A pendulum's left bearing hangs from a stand by this part. The stand's seats are 64 mm above the swing axis, with M6 screws coming down 69.85 mm before and behind it and reaching 15 mm in. Along the axis, counted from the pendulum's side face, the screws lie at 10.15 mm, and the self-aligning bearing, 40 mm across and 12 wide, fills 1.5 to 13.5 mm. It must be free to shift 1.5 mm either way. An 8 mm dowel 33 mm below the axis carries a rubber stop toward the pendulum. The bearing brings 150 N, the stop up to 500 N. Mat fibres drift about the room. Two are built a year.

At two a year this is a milled plate of 6061, 12.7 mm thick and centred on the screws. It tapers from 190.5 mm wide at the top, where the screws are, to 63.5 mm at the foot, where only the stop pin needs metal.

The bearing seat is bored to 40 H7 from the pendulum's side, 11.2 mm deep. That leaves 1.5 mm beyond the bearing's end for the float, and a 1.5 mm floor that keeps fibres out from behind. A 0.5 mm chamfer leads the bearing in.

The M6 threads go 18 mm into the top edge. The dowel's hole is 0.02 mm under size for a press fit and passes right through, so the pin has the full thickness to hold it. The stop pushes about 10 mm outside the plate, so the pressure peaks at 500 / (8 × 12.7) × (1 + 6 × 16.3 / 12.7) = 43 MPa, far below yield. There are 9 mm of metal between seat and pin, and 7 mm below the pin.

CAD program (CadQuery, mm):

```python
"""Left hanger."""

import cadquery as cq

PITCH = {3: 0.5, 4: 0.7, 5: 0.8, 6: 1, 8: 1.25, 10: 1.5, 12: 1.5, 16: 1.5, 17: 1}
CORE = {3: 2.5, 4: 3.3, 5: 4.2, 6: 5, 8: 6.8, 10: 8.5, 12: 10.5, 16: 14.5}
RUN_OUT = 3  # pitches drilled past a blind thread
LEAD_IN = 0.5
PIN_PRESS = 0.02  # dowels go into holes that are reamed so much under size
PLATE = 12.7
HANGER_W, HANGER_TIP, HANGER_BAND = 190.5, 63.5, 12.7
HANGER_UP, HANGER_DOWN = 64, 44  # from the swing axis
HANGER_SCREW, HANGER_THREAD = 69.85, 18
BEARING_D = 40
LEFT_SEAT = 11.2
BUMPER_Y = -33
BUMPER_PIN_D = 8


def blind_thread(part, plane, points, d, depth):
    """At the points of the plane: a thread at its major diameter, and its tap drill's hole."""
    return (
        part.copyWorkplane(plane)
        .pushPoints(points)
        .hole(d, depth)
        .copyWorkplane(plane)
        .pushPoints(points)
        .hole(CORE[d], depth + RUN_OUT * PITCH[d])
    )


def hanger_outline():
    half = [(HANGER_TIP / 2, -HANGER_DOWN), (HANGER_W / 2, HANGER_UP - HANGER_BAND), (HANGER_W / 2, HANGER_UP)]
    return half + [(-x, y) for x, y in reversed(half)]


HANGER_THREADS = [(PLATE / 2, side * HANGER_SCREW) for side in (-1, 1)]  # (z, x) on the top edge


def hanger_plate(outline):
    """Its inner face lies on z = 0."""
    plate = (
        cq.Workplane("XY")
        .polyline(outline)
        .close()
        .extrude(PLATE)
        .copyWorkplane(cq.Workplane("XY", origin=(0, 0, PLATE)))
        .pushPoints([(0, BUMPER_Y)])
        .hole(BUMPER_PIN_D - PIN_PRESS)
    )
    top_edge = cq.Workplane("ZX", origin=(0, HANGER_UP, 0))
    return blind_thread(plate, top_edge, HANGER_THREADS, 6, HANGER_THREAD)


hanger = hanger_plate(hanger_outline())
seat = cq.Workplane("XY").circle(BEARING_D / 2).extrude(LEFT_SEAT)  # H7 for a 1203
hanger = (
    hanger.cut(seat)
    .faces("<Z")
    .edges("%CIRCLE")
    .edges(cq.selectors.RadiusNthSelector(-1))
    .chamfer(LEAD_IN)
)

result = hanger
```
